We need 100 front corner pieces a year for the right of a benchtop instrument's door, between a fascia (20 mm corner) ending at z 209 and the top at z 497 (x from centre, y from front, z from bench). The front is upright to z 229, then leans back (radius 1300); the door's edge lies at x 199.5 (10 mm corner, shoulder at z 466), its top strip ends at x 179. The side cover, x 218.5 to 220, starts on a 1050 mm arc from y/z 23.5/209 to 57.5/472, the roof (22 mm corners) at y 57.5; the side frame (outer face x 208.5, front edge 15.5 mm behind the front, notched above z 464) takes M4 button-head screws at y/z 38/222 and 60/415, a 4 mm foam seal at x 198 needs backing 12 mm behind the front, ethanol wipes it, and light must stay out.

Curved front, rounded corners and low volume point to polyurethane, cast under vacuum in a soft mould and painted. Screw holes, lip and hollow all suit a sideways pull, so the mould needs no slides.

The opening keeps 1.5 mm from the door's edge and has a 3 mm chamfer. Above the door's shoulder the piece steps inwards to x 180, 1 mm from the top strip.

Behind the front, the body is 15 mm deep up to z 465 and ends 0.5 mm before the frame. Above that it is solid back to y 57, 0.5 mm before the roof. The outer side continues as a 5 mm skin back to the cover.

A 3 mm lip reaches behind the door's edge and backs the foam seal. A second strip runs 5.5 mm under the cover's front edge, 0.2 mm from its inner face, so up to z 464 light has no straight way in there.

Higher up, the shape alone would let light in: the lip ends at z 454, and above it run the 1.5 mm gap round the door's corner and the 1 mm gap beside the top strip, as well as the 0.5 mm joints with the cover above z 464 and with the roof. At the foot, the 0.5 mm joint with the fascia would lead it straight in past the frame's outer face. So black self-adhesive polypropylene pile tape, stuck on after painting, closes all of these. It is 1.5 mm thick beside the top strip and 1 mm in the joints, 0.5 mm more than the gaps; on the foot it runs from the lip round to the cover.

Round the door's corner the tape is 2.5 mm thick, because the door's edge tilts with the front and the gap over its shoulder grows to 2 mm. It starts at z 440 and is 9 mm wide, which fills the face between chamfer and lip and overlaps the foam's upper end. The opening door comes within 1.1 mm of this face, so the tape's backing must stay under 1 mm; the pile bends.

Two 6.5 mm tabs lie on the frame and leave 3.5 mm under the cover for the screw heads.

CAD program (CadQuery, mm):

```python
"""Right cheek."""

import math

import cadquery as cq

HALF, DEPTH, TOP = 220, 610, 497
SILL, EAVE, GAP = 209, 472, 0.5
CORNER_R = 20
ROOF_R = 22
BOW_Z, BOW_R = 229, 1300  # above BOW_Z the front leans back on this radius
SEAM_Y, SEAM_R, ROOF_Y = 23, 1050, 57.5
SHEET = 1.5
DOOR_X = 199.5
STRIP_X = 179
SHOULDER_Z = 466
DOOR_R = 10
JAMB_IN = 12
FRAME_IN = 15.5
COVER_POST = 10
FRAME_OUT = HALF - SHEET - COVER_POST
TAB_X = 215
CHEEK_SCREWS = [(38, 222), (60, 415)]


def block(x, y, z):
    size = [abs(b - a) for a, b in (x, y, z)]
    return cq.Workplane("XY", origin=(min(x), min(y), min(z))).box(*size, centered=False)


def behind_front(depth):
    """All that lies deeper than this behind the bowed front."""
    r, top = BOW_R - depth, TOP + 10
    return (
        cq.Workplane("YZ")
        .moveTo(depth, 0)
        .lineTo(depth, BOW_Z)
        .radiusArc((BOW_R - math.sqrt(r**2 - (top - BOW_Z) ** 2), top), r)
        .lineTo(DEPTH, top)
        .lineTo(DEPTH, 0)
        .close()
        .extrude(HALF + 10, both=True)
    )


def bowed(outline, near, far):
    """The layer between two depths behind the front, within an outline seen from the front."""
    return outline.intersect(behind_front(near)).cut(behind_front(far))


def before_seam(shift):
    """What lies in front of the seam between cheek and cover, moved back by shift."""
    low, high = (SEAM_Y + shift, SILL), (ROOF_Y - GAP + shift, EAVE)
    return (
        cq.Workplane("YZ")
        .moveTo(*low)
        .radiusArc(high, SEAM_R)
        .lineTo(high[0], TOP + 5)
        .lineTo(-5, TOP + 5)
        .lineTo(-5, 0)
        .lineTo(low[0], 0)
        .close()
        .extrude(HALF)
    )


# black pile tape, stuck on after painting, closes the gaps that lip and rebate leave open
inner, soffit = DOOR_X + 1.5, SHOULDER_Z + 1.5
lip = block((DOOR_X - 3.5, inner + 1), (0, 100), (SILL + GAP, SHOULDER_Z - 12))

# the cover's edge lies on it
rebate = (
    before_seam(6)
    .cut(before_seam(-2))
    .intersect(block((TAB_X, HALF - SHEET - 0.2), (0, 100), (SILL + GAP, SHOULDER_Z - 2)))
)

front = block((0, HALF), (-5, 100), (0, TOP)).edges("|Y and >X and >Z").fillet(ROOF_R)
opening = block((-50, inner), (-5, 100), (-50, soffit)).edges("|Y and >X and >Z").fillet(DOOR_R + 1.5)

cheek = (
    behind_front(0)
    .intersect(block((STRIP_X + 1, HALF), (-5, 100), (SILL + GAP, TOP + 5)))
    .faces(">X")
    .edges()
    .filter(lambda e: e.Center().y < CORNER_R)
    .fillet(CORNER_R)
    .intersect(front)
    .cut(opening)
    .intersect(before_seam(0))
)
cheek = cheek.edges(
    cq.selectors.BoxSelector((STRIP_X + 2, -1, SILL + 1), (inner + 0.1, SEAM_Y, soffit + 0.1))
).chamfer(3)

room = behind_front(FRAME_IN - GAP).intersect(
    cq.Workplane("XY").box(2 * TAB_X, 200, 2 * (SHOULDER_Z - 1))
)
cheek = cheek.cut(room).union(bowed(lip, JAMB_IN, FRAME_IN - GAP)).union(rebate)

for y, z in CHEEK_SCREWS:
    # tabs
    cheek = cheek.union(
        block((FRAME_OUT, TAB_X), (y - 33 if z > BOW_Z else JAMB_IN, y + 8), (z - 9, z + 9))
    )
cheek = cheek.cut(
    cq.Workplane("YZ", origin=(TAB_X, 0, 0))
    .pushPoints(CHEEK_SCREWS)
    .circle(5 / 2)
    .extrude(FRAME_OUT - TAB_X)
)

result = cheek
```
